At the top of the incline, parcels leave over the head pulley past a light beam that detects jams. Design the wall on the sensor's side.

The section is 610 mm long; measure from its joint with the last bed and from the bed's top. The side plate has a flange at that height, running from 0 to 460 and reaching 60 outward from the wall's inner face. M8 bolts pass through it at 70 and 420, 24 outside that face. The sensor's bracket shares the flange, with M8 bolts at 270 and 330 on the same line. The beam crosses at 310, 34 up, from a lens 18 across. The belt is 5 thick.

The pulley, at 515, is lifted out upward for service, so the wall must come off from outside. Its bearing reaches to 6 below the flange's level.

End flanges 5 thick, 41 wide and 610 high close both ends, and the lower one meets the next wall. Output is 300 machines a year, one wall each.

Service decides how this wall is held. It stands on the side plate's flange on a foot of its own, so M8 bolts reached from outside free it, and the pulley can then be lifted out.

It is a single sheet of 2.5 mm S235, laser-cut, folded and powder-coated, 600 long between the two end flanges and 610 high to match the next wall. Foot and top both fold outward by 41, which keeps the parcels' side smooth. The top also has a lip of 22 turned down to stiffen it. Beyond the side plate's flange the foot passes 6 above the pulley's bearing.

The foot has four 9 holes, two for the wall alone and two shared with the sensor's bracket.

The beam's hole is 32 across, which leaves 7 round the lens for setting it. Its middle is 29 above the belt, low enough to see flat parcels.

Six slots, 9 wide and 34 long, lie in the top flange.

The part in FreeCAD (millimetres):

```python
"""Near head wall.

X runs outward from the belt's middle, and the wall's inner face lies at 470; Y starts at the joint with the last bed, Z at the bed's top.
"""

import math

import FreeCAD as App
import Part
from FreeCAD import Vector

CLEAR = {4: 4.5, 5: 5.5, 6: 6.6, 8: 9, 10: 11, 12: 13.5, 16: 17.5}
END_L = 610
BED_X = 470
WALL_T = 2.5
WALL_H = 610
CAP_W, CAP_LIP = 41, 22  # top flange and its lip
CAP_SLOTS, CAP_SLOT_TRAVEL = (40, 152, 267), 25  # in the end sections, from both ends
BAR_T = 5
END_WALL_BOLTS, END_WALL_X = (70, 420), 494
EYE, EYE_D = (310, 34), 32  # the sensor's beam
EYE_BRACKET_Y = 300
EYE_BOLTS = (EYE_BRACKET_Y - 30, EYE_BRACKET_Y + 30)


def line(a, b):
    return Part.LineSegment(a, b).toShape()


def section(corners):
    """Face in x and z through square corners (x, z, radius); the first corner is sharp."""
    points = [Vector(x, 0, z) for x, z, r in corners]
    radii = [r for x, z, r in corners]
    edges = []
    last = points[0]
    for before, p, after, r in zip(points, points[1:], points[2:] + points[:1], radii[1:]):
        if r:
            u = (before - p).normalize()
            v = (after - p).normalize()
            start, end = p + u * r, p + v * r
            middle = p + (u + v) * (r * (1 - math.sqrt(0.5)))
            edges += [line(last, start), Part.Arc(start, middle, end).toShape()]
            last = end
        else:
            edges.append(line(last, p))
            last = p
    edges.append(line(last, points[0]))
    return Part.Face(Part.Wire(edges))


def slot(x, y, z, d, travel):
    """Face of a slot along y in which a bolt has that travel."""
    r, h = d / 2, travel / 2
    a, b = Vector(x + r, y - h, z), Vector(x + r, y + h, z)
    c, e = Vector(x - r, y + h, z), Vector(x - r, y - h, z)
    return Part.Face(Part.Wire([
        line(a, b),
        Part.Arc(b, Vector(x, y + h + r, z), c).toShape(),
        line(c, e),
        Part.Arc(e, Vector(x, y - h - r, z), a).toShape(),
    ]))


def from_ends(length, distances):
    return sorted({y for d in distances for y in (d, length - d)})


out = BED_X + CAP_W
r_in, r_out = WALL_T, 2 * WALL_T  # bend radii
profile = section([
    (out, WALL_H - CAP_LIP, 0),
    (out, WALL_H, r_out),
    (BED_X, WALL_H, r_out),
    (BED_X, 0, r_out),
    (out, 0, 0),
    (out, WALL_T, 0),
    (BED_X + WALL_T, WALL_T, r_in),
    (BED_X + WALL_T, WALL_H - WALL_T, r_in),
    (out - WALL_T, WALL_H - WALL_T, r_in),
    (out - WALL_T, WALL_H - CAP_LIP, 0),
])
profile.translate(Vector(0, BAR_T, 0))
sheet = profile.extrude(Vector(0, END_L - 2 * BAR_T, 0))

cuts = [
    Part.makeCylinder(CLEAR[8] / 2, WALL_T, Vector(END_WALL_X, y, 0))
    for y in (*END_WALL_BOLTS, *EYE_BOLTS)
]
cuts += [
    slot(BED_X + CAP_W / 2, y, WALL_H, CLEAR[8], CAP_SLOT_TRAVEL).extrude(Vector(0, 0, -WALL_T))
    for y in from_ends(END_L, CAP_SLOTS)
]
cuts.append(Part.makeCylinder(EYE_D / 2, WALL_T, Vector(BED_X, *EYE), Vector(1, 0, 0)))

result = sheet.cut(cuts).removeSplitter()
Part.show(result)
```
